Two infrared light barriers mark the ends of a syringe drive's stroke, and this part interrupts them. It travels clamped between a slider above and a white resin clip below. The datum is the syringe's axis at the clip's top face, with x right and y back. An M3 screw passes on the axis, and the clip has a 1.6 mm peg, 0.4 high, at (5, -4). The clip begins at y = -6, and a lip behind the slider begins at y = 4.1. The barriers' slots are 3 mm wide, centred on y = -9.5, open at x = -8.3 and closed at x = -11.9. The beam has to be cut between 8.5 and 11.5 mm below the datum. A 12 mm thumb disc, 1.5 mm thick, slides in from the front with its underside 11.5 mm below the datum and needs 1 mm above it. A fixed frame ends at y = -10.5, and the trough's walls are at x = ±8.3. There is no load but handling. We need 60 a year.

Light resin lets infrared through, so the flag has to be metal. Steel 0.5 mm thick is opaque, stiff enough to keep its shape in handling, and adds little to the clamped stack. Laser cutting and one bend make it without tooling.

The plate is 14 x 10 mm, which keeps it 1.3 mm from the trough's walls. A 3.2 mm hole centres it on the screw, and a 1.8 mm hole over the peg stops it from turning.

An arm 2.5 mm wide runs forward on the left and bends down into a finger at y = -9.5. That leaves 1.25 mm on each side in the barrier's slot and 0.75 mm to the fixed frame. The finger's end turns outward as a blade 3 mm high, reaching x = -10.8: 2.5 mm into the slot and 1.1 mm short of its floor.

Beside the thumb disc the inner edge steps back to x = -6.6, so the disc passes with 0.6 mm to spare.

CAD program (CadQuery, mm):

```python
"""Vane."""

import math

import cadquery as cq

DOWN = 3.5
THUMB_Z = 52
THUMB_T = 1.5
FLARE = 1
FRAME_Z = 59
FRAME_T = 1.5
SLIDER_W = 15
SLIDER_BACK = 4
SLIDER_Z = FRAME_Z + FRAME_T + DOWN
CLIP_FRONT = -6
CLIP_HOLE = 3.2  # ISO 273 fine, in slider, vane and clip: their screw's shank locates them sideways
VANE_Y, VANE_T, VANE_H, VANE_TIP = -9.5, 0.5, 3, -10.8
VANE_OUT, VANE_IN, VANE_HEEL = 0.5 - SLIDER_W / 2, -4.5, -6.6  # edges of its arm, and of its finger beside the thumb disc's way
VANE_HAUNCH = 1
PEG_AT = (5, -4)
PEG_HOLE = 1.8
CLIP_TOP = SLIDER_Z - VANE_T - THUMB_Z
VANE_BEND = VANE_Y + 1.5 * VANE_T  # where the flat of the arm ends


def vane_plate():
    """The part of the vane that lies on the clip, as far as the bend."""
    return (
        cq.Workplane("XY")
        .polyline([(VANE_OUT, VANE_BEND), (VANE_IN, VANE_BEND), (VANE_IN, CLIP_FRONT), (-VANE_OUT, CLIP_FRONT),
                   (-VANE_OUT, SLIDER_BACK), (VANE_OUT, SLIDER_BACK)])
        .close()
        .moveTo(0, 0).circle(CLIP_HOLE / 2)
        .moveTo(*PEG_AT).circle(PEG_HOLE / 2)
        .extrude(VANE_T)
    )


def vane_bend():
    """The quarter turn between the plate and the finger."""
    inner, outer = VANE_T, 2 * VANE_T
    mid = math.sqrt(0.5)
    return (
        cq.Workplane("YZ", origin=(VANE_OUT, VANE_BEND, -VANE_T))
        .moveTo(0, inner)
        .lineTo(0, outer)
        .threePointArc((-outer * mid, outer * mid), (-outer, 0))
        .lineTo(-inner, 0)
        .threePointArc((-inner * mid, inner * mid), (0, inner))
        .close()
        .extrude(VANE_IN - VANE_OUT)
    )


def vane_finger():
    """The part that hangs from the bend, which ends on the X axis."""
    low = VANE_T - CLIP_TOP
    top, knee = low + VANE_H, low + THUMB_T + FLARE
    return (
        cq.Workplane("XZ", origin=(0, VANE_Y, -VANE_T))
        .polyline([(VANE_OUT, 0), (VANE_OUT, top + VANE_HAUNCH), (VANE_OUT - VANE_HAUNCH, top), (VANE_TIP, top), (VANE_TIP, low),
                   (VANE_HEEL, low), (VANE_HEEL, knee), (VANE_IN, knee + VANE_IN - VANE_HEEL), (VANE_IN, 0)])
        .close()
        .extrude(VANE_T / 2, both=True)
    )


result = vane_plate().union(vane_bend()).union(vane_finger())
```
